This block joins a diaphragm pump's air chambers and routes their air. Origin: mid-rod; x along the rod, y rearward, z up, in mm.

- Chambers, x ±42: 142 gaskets; 3/8-16 screws at y ±28, z ±33.5; port y −43.3…−29, z −15.8…−6 (z reversed at −x).
- Rod: 25, in two 32x35 bushes, with 33 seals outside.
- Main valve, y −72.5: 3/8-16 screws at x ±31.75, z ±59; left chamber's opening x −28…5.5, z 8.6…19.4, right one's half a turn round; exhaust x ±28, z ±5.4.
- Pilot, y 72.5: 5/16-18 screws at x ±31.5, z ±40.5. It reaches y 28 within x ±26, z ±12.4, exhausting there.
- Through ducts, x ±5.5: supply z ±(26.4…36.4), signals z ±(39.6…47.8).
- Plungers, y 40: 4 diameter; heads stop at x ±30; 4x2 O-rings, 10x6 guides.

7 bar; 10.5 kN along x; 4,000 yearly; moulding limit 6.

Four faces need ducts, and nothing may be moulded thicker than about 6 mm. I therefore core the block from both sides, the front and the back, in one glass-filled polypropylene moulding with slides. The supply and signal ducts run straight through, above and below the rod. The cells that carry no air only save thickness.

The two rod bushes must line up, so their seat is bored right through in one set-up, at 31.92 mm for a 32 mm press fit. They meet in the middle. A 33 mm counterbore 7 mm deep at each end takes a seal. Plastic threads would wear under repeated service, so the screw holes are tapped larger, 3/4-16 and 5/8-18, for metal inserts.

The pilot's cavity is 60 mm long, and its end walls stop the plunger heads. Stepped holes outside them hold the O-rings and guides. Pilot exhaust passes through 4 mm holes and round the rod's boss to the main exhaust.

The part in CadQuery (millimetres):

```python
"""Centre block."""

import math
import cadquery as cq

DRAFT = 0.6
THIN = 3.2
UNF_5_8, UNF_3_4 = 15.875, 19.05
BUSH_D = 32
BUSH_SEAT = 31.92
ROD_SEAL_D = 33
ROD_SEAL_L = 7
BLOCK_X, BLOCK_Y, BLOCK_Z, DRUM_D, NECK_X = 42, 72.5, 72.4, 143, 31.2
VALVE_BOLT, LOBE_D = (31.75, 59), 25.4
SIDE_BOLT, CAP_BOLT = (28, 33.5), (31.5, 40.5)
PAD_Z, PAD_R = 51, 10.5
INSERT_3_8, INSERT_5_16 = (17.5, 16), (14.5, 12.7)  # tap drill for the outer thread, length
SUPPLY, SIGNAL = (-5.5, 5.5, 26.4, 36.4), (-5.5, 5.5, 39.6, 47.8)
FEED, VENT, VENT_X = (-28, 5.5, 8.6, 19.4), (-28, 28, -5.4, 5.4), 16
CHAMBER_PORT = (-43.3, -29, -15.8, -6)  # y0, y1, z0, z1 on the +x side, between the screws, where the gasket stays squeezed
PILOT_Y = 40
SPOOL_END = 23.2
HEAD_T = 2
PILOT_TRAVEL = 9.6
CAVITY_X = SPOOL_END + PILOT_TRAVEL / 2 + HEAD_T
GLAND_X = 32.4
BUSHING_X = 35
BUSHING_D = 10


def on_x(x, y=0, z=0):
    return cq.Plane(origin=(x, y, z), xDir=(0, 1, 0), normal=(1, 0, 0))


def on_y(y, x=0, z=0):
    """Faces the front, -y."""
    return cq.Plane(origin=(x, y, z), xDir=(1, 0, 0), normal=(0, -1, 0))


def corners(a, b):
    return [(a, b), (-a, b), (-a, -b), (a, -b)]


def outline(*points):
    """A flat shape through (u, v) points; a third number rounds that corner."""
    face = cq.Face.makeFromWires(cq.Wire.makePolygon([cq.Vector(p[0], p[1], 0) for p in points], close=True))
    for u, v, radius in [p for p in points if len(p) == 3 and p[2]]:
        spot = cq.Vector(u, v, 0)
        corner = min(face.Vertices(), key=lambda vertex: (vertex.Center() - spot).Length)
        face = face.fillet2D(radius, [corner])
    return face


def rect(u0, u1, v0, v1, r=0):
    return outline((u0, v0, r), (u1, v0, r), (u1, v1, r), (u0, v1, r))


def twins(*boxes, r=0):
    """Each rectangle, and the same half a turn round."""
    faces = []
    for u0, u1, v0, v1 in boxes:
        faces += [rect(u0, u1, v0, v1, r), rect(-u1, -u0, -v1, -v0, r)]
    return faces


def discs(d, places=((0, 0),)):
    """Flat discs, each with its seam on the outer side."""
    disc = cq.Face.makeFromWires(cq.Wire.makeCircle(d / 2, cq.Vector(0, 0, 0), cq.Vector(0, 0, 1)))
    return [disc.moved(cq.Location(cq.Vector(u, v, 0), cq.Vector(0, 0, 1), 180 if u < 0 else 0)) for u, v in places]


def rounded(shape, r):
    """The faces of a flat shape with every corner rounded."""
    return [face.fillet2D(r, face.Vertices()) for face in shape.Faces()]


def drafted(face, height, angle):
    """The solid that stands on a flat face in XY, its sides leaning in by the angle."""
    inset, up = height * math.tan(math.radians(angle)), cq.Vector(0, 0, height)

    # the rim in order, anticlockwise, as (start, (middle, centre of an arc), end)
    loose = [
        (e.startPoint(), (e.positionAt(0.5), e.arcCenter() if e.geomType() == "CIRCLE" else None), e.endPoint())
        for e in face.outerWire().Edges()
    ]
    path = [loose.pop()]
    while loose:
        tip = path[-1][2]
        loose.sort(key=lambda s: min((s[0] - tip).Length, (s[2] - tip).Length))
        step = loose.pop(0)
        path.append(step if (step[0] - tip).Length < (step[2] - tip).Length else step[::-1])
    if sum(s.cross(m[0]).z + m[0].cross(e).z for s, m, e in path) < 0:
        path = [step[::-1] for step in reversed(path)]

    def sense(step):
        start, (middle, _), end = step
        return 1 if (middle - start).cross(end - middle).z > 0 else -1

    def inward(point, step):
        start, (_, centre), end = step
        if centre is None:
            along = (end - start).normalized()
            return cq.Vector(-along.y, along.x, 0)
        return (centre - point).normalized() * sense(step)

    tops = []
    for before, step in zip(path[-1:] + path[:-1], path):
        a, b = inward(step[0], before), inward(step[0], step)
        tops.append(step[0] + (a + b) * (inset / (1 + a.dot(b))) + up)

    sides, rim = [], []
    for step, near, far in zip(path, tops, tops[1:] + tops[:1]):
        start, (middle, centre), end = step
        if centre is None:
            sides.append(cq.Face.makeFromWires(cq.Wire.makePolygon([start, end, far, near], close=True)))
            rim.append(cq.Edge.makeLine(near, far))
        else:
            way, radius = sense(step), (start - centre).Length
            first, last = (start, end) if way > 0 else (end, start)
            a0, a1 = (math.degrees(math.atan2(p.y - centre.y, p.x - centre.x)) for p in (first, last))
            cone = cq.Solid.makeCone(radius, radius - way * inset, height, centre, cq.Vector(0, 0, 1), (a1 - a0) % 360)
            cone = cone.rotate(centre, centre + up, a0)
            sides += [f for f in cone.Faces() if f.geomType() == "CONE"]
            rim.append(cq.Edge.makeThreePointArc(near, middle + inward(middle, step) * inset + up, far))
    top = cq.Face.makeFromWires(cq.Wire.assembleEdges(rim))
    return cq.Solid.makeSolid(cq.Shell.makeShell([face, top] + sides))


def spin(plane, *points, places=((0, 0),)):
    """Revolves a profile of (radius, height) points about the plane's normal, at each (u, v) place."""
    solid = cq.Workplane("XZ").polyline(points).close().revolve(360, (0, 0, 0), (0, 1, 0)).solids().val()
    solids = [solid.moved(plane.location * cq.Location(cq.Vector(u, v, 0))) for u, v in places]
    return cq.Workplane(obj=cq.Compound.makeCompound(solids))


def peg(plane, d, depth, angle=DRAFT, places=((0, 0),)):
    """A round boss or hole that narrows away from the plane."""
    end = d / 2 - abs(depth) * math.tan(math.radians(angle))
    return spin(plane, (0, 0), (d / 2, 0), (end, depth), (0, depth), places=places)


def draw(plane, faces, depth, angle=DRAFT):
    """Extrudes flat faces so that they narrow away from the plane."""
    solids = []
    for face in faces:
        if angle:
            solid = drafted(face, abs(depth), angle)
        else:
            solid = cq.Solid.extrudeLinear(face, cq.Vector(0, 0, abs(depth)))
        if depth < 0:
            solid = solid.mirror("XY")
        solids.append(solid.moved(plane.location))
    return cq.Workplane(obj=cq.Compound.makeCompound(solids))


def pad_outline():
    """The face that carries the pilot plate and the inlet cap."""
    half = [(0, PAD_Z + 0.45), (BLOCK_X, PAD_Z, PAD_R), (BLOCK_X, -PAD_Z, PAD_R)]
    return outline(*half, *[(-p[0], -p[1], *p[2:]) for p in half])


def face_cells():
    """The grid that the block's front and the valve's back share: ducts in the middle, dry cells beside them.

    Gives the shallow cells, then the deep ones between the valve's bolts.
    """
    edge, column = NECK_X - THIN, SUPPLY[1] + THIN
    cells = [rect(*VENT, 0.9)]
    cells += twins(FEED, (column, edge, *FEED[2:]), (SUPPLY[0], SUPPLY[1], 22.6, SUPPLY[3]), r=0.9)
    for x0, x1 in ((column, edge), (-edge, -column)):
        cells += twins((x0, x1, 22.6, SUPPLY[3]), (x0, x1, *SIGNAL[2:]), r=0.9)
    deep = []
    for cell in twins((-edge, edge, PAD_Z, BLOCK_Z - 2.7)):
        deep += rounded(cell.cut(*discs(INSERT_3_8[0] + 6, corners(*VALVE_BOLT))), 0.9)
    return cells, deep


def block_side():
    """The pockets and holes that are drawn out of the +x side."""
    side, web, front, rear = on_x(BLOCK_X), 1.4, 29 - BLOCK_Y, BLOCK_Y - 26.5
    cross = outline((front, -48.4), (-7.3, -48.4), (-7.3, -80), (rear, -80), (rear, 80), (-7.3, 80), (-7.3, 48.4), (front, 48.4))
    middle = rounded(discs(DRUM_D - 5.6)[0].intersect(cross), 1)
    lune = []
    for z0, z1 in ((-55, -22.6), (-19.4, -8.6), VENT[2:], (8.6, 19.4), (22.6, 55)):
        lune += rounded(discs(DRUM_D - 6)[0].intersect(rect(-80, front - 3.2, z0, z1)), 1)
    y0, y1, z0, z1 = CHAMBER_PORT
    port_wall = rect(y0 - 2.7, y1 + 2.7, z0 - 2.7, z1 + 2.7, 3.7)
    pilot_wall = outline((80, -16), (80, 16), (PILOT_Y - 16, 16, 15.9), (PILOT_Y - 16, -16, 15.9))
    return (
        draw(side, middle, web - BLOCK_X)
        .cut(peg(side, 38.4, -BLOCK_X, -DRAFT))
        .cut(peg(side, INSERT_3_8[0] + 6.3, -BLOCK_X, -DRAFT, corners(*SIDE_BOLT)))
        .cut(draw(on_x(SUPPLY[1] + 2.6), twins((-80, 80, SUPPLY[2] - 2.6, SIGNAL[3] + 2.6)), -8, -DRAFT))
        .cut(draw(on_x(CAVITY_X + 2.4), [pilot_wall], -CAVITY_X - 2, -DRAFT))
        .cut(peg(on_x(BLOCK_X, PILOT_Y), BUSHING_D + 5.6, -12, -DRAFT))
        .cut(draw(side, [port_wall], -BLOCK_X, -DRAFT))
        .union(draw(side, [rect(*CHAMBER_PORT, 1)], web - BLOCK_X))
        .union(draw(side, lune, NECK_X - BLOCK_X))
        .union(peg(side, INSERT_3_8[0], SUPPLY[1] + 2.6 - BLOCK_X, places=corners(*SIDE_BOLT)))
        .union(peg(side, BUSH_D - 0.6, -BLOCK_X))
        .union(spin(on_x(0, PILOT_Y), (0, CAVITY_X - 1), (2.2, CAVITY_X - 1), (2.2, GLAND_X), (3.65, GLAND_X), (3.65, BUSHING_X), (BUSHING_D / 2, BUSHING_X), (BUSHING_D / 2, BLOCK_X), (0, BLOCK_X)))
    )


def block_front():
    """The cells, ducts and insert holes that are drawn out of the front."""
    front, (cells, deep) = on_y(-BLOCK_Y), face_cells()
    links = twins((FEED[0] + 1, -3, FEED[2] + 0.5, -CHAMBER_PORT[2] - 0.6), r=0.9)
    return (
        draw(front, cells, -26)
        .union(draw(front, deep, 10 - BLOCK_Y))
        .union(draw(front, twins(SUPPLY, SIGNAL, r=0.9), -BLOCK_Y))
        .union(peg(front, INSERT_3_8[0], 10 - BLOCK_Y, places=corners(*VALVE_BOLT)))
        .union(peg(on_y(25 - BLOCK_Y, VENT_X), 4, -5, angle=0))
        .union(draw(on_y(25 - BLOCK_Y), links, -5.5))  # into the chamber ports
    )


def block_rear():
    """The same for the back, with the pilot's cavity; its exhaust goes round the rod to the vent cell."""
    rear, edge, top = on_y(BLOCK_Y), BLOCK_X - 3, PAD_Z - 3
    cells = twins((CAVITY_X + 3, edge, -13.2, 13.2), (-5.5, 5.5, 16.2, 23.4), r=0.9)
    for u, v in corners(1, 1):
        cell = outline((u * 8.5, v * 16.2), (u * edge, v * 16.2), (u * edge, v * top, PAD_R - 3), (u * 8.5, v * top))
        cells += rounded(cell.cut(*discs(INSERT_5_16[0] + 6, [(u * CAP_BOLT[0], v * CAP_BOLT[1])])), 0.9)
    cavity = outline((BLOCK_Y, -13.4), (BLOCK_Y, 13.4), (PILOT_Y - 13, 12.9, 12.8), (PILOT_Y - 13, -12.9, 12.8))
    return (
        draw(rear, [rect(-CAVITY_X - 0.35, CAVITY_X + 0.35, -20, 20)], BLOCK_Y - 20)
        .intersect(draw(on_x(-40), [cavity], 80, angle=0))
        .union(peg(on_y(PILOT_Y - 12, VENT_X), 4, 5, angle=0))
        .union(draw(rear, cells, 23.8))
        .union(draw(rear, twins(SUPPLY, SIGNAL, r=0.9), BLOCK_Y))
        .union(peg(rear, INSERT_5_16[0], 23.8, places=corners(*CAP_BOLT)))
    )


def block_moulding():
    front, side = on_y(-BLOCK_Y), block_side()
    neck = rect(-BLOCK_Y - 1, -2, -BLOCK_Z, BLOCK_Z)
    block = (
        spin(on_x(0), (0, -BLOCK_X), (DRUM_D / 2 - 0.45, -BLOCK_X), (DRUM_D / 2, 0), (DRUM_D / 2 - 0.45, BLOCK_X), (0, BLOCK_X))
        .union(draw(on_x(0), [neck], NECK_X).union(draw(on_x(0), [neck], -NECK_X)))
        .union(draw(on_y(BLOCK_Y), [pad_outline()], 40, angle=0))
        .union(spin(front, (0, 0), (LOBE_D / 2, 0), (LOBE_D / 2 - 2.6, 3 - BLOCK_Y), (0, 3 - BLOCK_Y), places=corners(*VALVE_BOLT)))
        .cut(cq.Workplane("XY").box(200, 10, 200).translate((0, -BLOCK_Y - 5, 0)))
    )
    for way in (1, -1):
        block = block.cut(peg(on_x(way * BLOCK_X), DRUM_D + 6, way * 5, -30))  # room for the air chamber
        block = block.cut(side if way == 1 else side.rotate((0, 0, 0), (0, 1, 0), 180))
    return block.cut(block_front()).cut(block_rear())


def insert_holes(plane, places, way, insert, thread):
    """Thread and tap drill for each insert; way is 1 where the plane's normal faces inward, else -1."""
    hole, length = insert
    step, end = way * (length + 3), way * (length + 6)
    return spin(plane, (0, 0), (thread / 2, 0), (thread / 2, step), (hole / 2, step), (hole / 2, end), (0, end), places=places)


block = block_moulding()
block = block.cut(peg(on_x(-BLOCK_X), BUSH_SEAT, 2 * BLOCK_X, 0))  # seats for the rod bushes and seals
for way in (1, -1):
    block = block.cut(peg(on_x(way * BLOCK_X), ROD_SEAL_D, -way * ROD_SEAL_L, 0))
    block = block.cut(insert_holes(on_x(way * BLOCK_X), corners(*SIDE_BOLT), -way, INSERT_3_8, UNF_3_4))
block = block.cut(insert_holes(on_y(-BLOCK_Y), corners(*VALVE_BOLT), -1, INSERT_3_8, UNF_3_4))
block = block.cut(insert_holes(on_y(BLOCK_Y), corners(*CAP_BOLT), 1, INSERT_5_16, UNF_5_8))

result = block
```
